Design the block that joins four wheels to one corner post of a camera dolly on round rails, 240 a year. Take the rail's axis as datum, x across and z up. The wheels turn on M8 bolts whose seats are centred at x ±20.2, z 71.1, at 55 mm either side of the post along the rail; each bolt points outward and down at 45°. The post ends in a greased acetal foot, 47.7 mm round and 15.2 mm high, its underside at z 80, with an 18 mm neck above and an 18 mm washer and screw head below. The foot must turn 6° and slide 3 mm across the rail, either way. A flat plate closes the top at z 95.5, held by M6 screws 90 mm apart along the rail. The load is up to 300 N, indoors.

All four bolts stand square on two 45° faces, and those faces run the full length. That makes the block a constant section, so I extrude it in 6063-T6, saw it to 140 mm and anodise it. The bolt holes are tapped M8, 17 mm deep.

A slot milled in the top, 48 mm wide and 54 mm long across the rail, gives the foot its 3 mm either way. It is 15.5 mm deep, which leaves 0.3 mm under the cover plate. The rail pushes 80 mm below the slot's floor. The wide foot slides before it tips as long as friction is below 23.85 / 80 = 0.3, and greased acetal stays well under that.

A 25 mm bore below the slot clears the 18 mm washer over its travel, 24 mm in all. The price is a thin wall: about 1.5 mm remains between the slot's ends and the sloping faces.

The part in CadQuery (millimetres):

```python
"""Float body."""

import math
import cadquery as cq

RAIL_D = 45
WHEEL_D = 85
WHEEL_PITCH = 110
CANT = 45
TYRE_SQUEEZE = 0.4
WHEEL_R = (WHEEL_D + RAIL_D) / 2 - TYRE_SQUEEZE
AXLE_FACE = 36
BODY_W, BODY_L, BODY_BOTTOM, BODY_TOP = 60, 140, 57, 95.5
PLATE_SCREWS = 90
SWIVEL_BORE = 25
FLOAT = 3
FLOAT_SEAT_W = 48
FLOAT_SEAT = 15.5
AXLE_STUD = (16, 90)
PITCH = {3: 0.5, 4: 0.7, 5: 0.8, 6: 1, 8: 1.25, 10: 1.5}


def polar(r, angle):
    return r * math.cos(math.radians(angle)), r * math.sin(math.radians(angle))


AXLES = [
    cq.Plane(
        origin=(i * polar(WHEEL_R, CANT)[1], j * WHEEL_PITCH / 2, polar(WHEEL_R, CANT)[0]),
        xDir=(0, -1, 0),
        normal=(i * polar(1, CANT)[0], 0, -polar(1, CANT)[1]),
    )
    for i in (-1, 1)
    for j in (-1, 1)
]


def tapped_hole(d, depth, place):
    """A round cutter from z = 0 of its place downward, with a drill point."""
    core = round(d - PITCH[d], 1)
    core_depth = depth + 3 * PITCH[d]
    tip = core_depth + core / 2 / math.tan(math.radians(59))
    cutter = (
        cq.Workplane("XZ")
        .polyline([
            (0, 0),
            (d / 2, 0),
            (d / 2, -depth),
            (core / 2, -depth),
            (core / 2, -core_depth),
            (0, -tip),
        ])
        .close()
        .revolve(360, (0, 0, 0), (0, 1, 0))
    )
    return cq.Workplane(obj=cutter.val().moved(place))


def v_block():
    """An extruded V block; the four axles stand square on its flanks."""
    apex = AXLE_FACE / math.sin(math.radians(CANT))
    half = [(BODY_BOTTOM - apex, BODY_BOTTOM), (BODY_W / 2, apex + BODY_W / 2), (BODY_W / 2, BODY_TOP)]
    body = (
        cq.Workplane("XZ")
        .polyline(half + [(-x, z) for x, z in half[::-1]])
        .close()
        .extrude(BODY_L / 2, both=True)
        .copyWorkplane(cq.Workplane("XY", origin=(0, 0, BODY_TOP)))
        .hole(SWIVEL_BORE, BODY_TOP - apex)
    )
    for j in (-1, 1):
        body = body.cut(tapped_hole(6, 10, cq.Location((0, j * PLATE_SCREWS / 2, BODY_TOP))))
    for axle in AXLES:
        flank = cq.Location(axle) * cq.Location((0, 0, -AXLE_FACE))
        body = body.cut(tapped_hole(8, AXLE_STUD[0] + 1, flank))
    return body


def make_float_body():
    seat_l = FLOAT_SEAT_W + 2 * FLOAT
    return (
        v_block()
        .copyWorkplane(cq.Workplane("XY", origin=(0, 0, BODY_TOP)))
        .slot2D(seat_l, FLOAT_SEAT_W)  # lets a right-hand bogie follow the gauge in a curve
        .cutBlind(-FLOAT_SEAT)
        .edges(cq.selectors.BoxSelector(
            (-seat_l / 2 - 1, -FLOAT_SEAT_W / 2 - 1, BODY_TOP - 0.1),
            (seat_l / 2 + 1, FLOAT_SEAT_W / 2 + 1, BODY_TOP + 0.1),
            boundingbox=True,
        ))
        .chamfer(0.5)
    )


result = make_float_body()
```
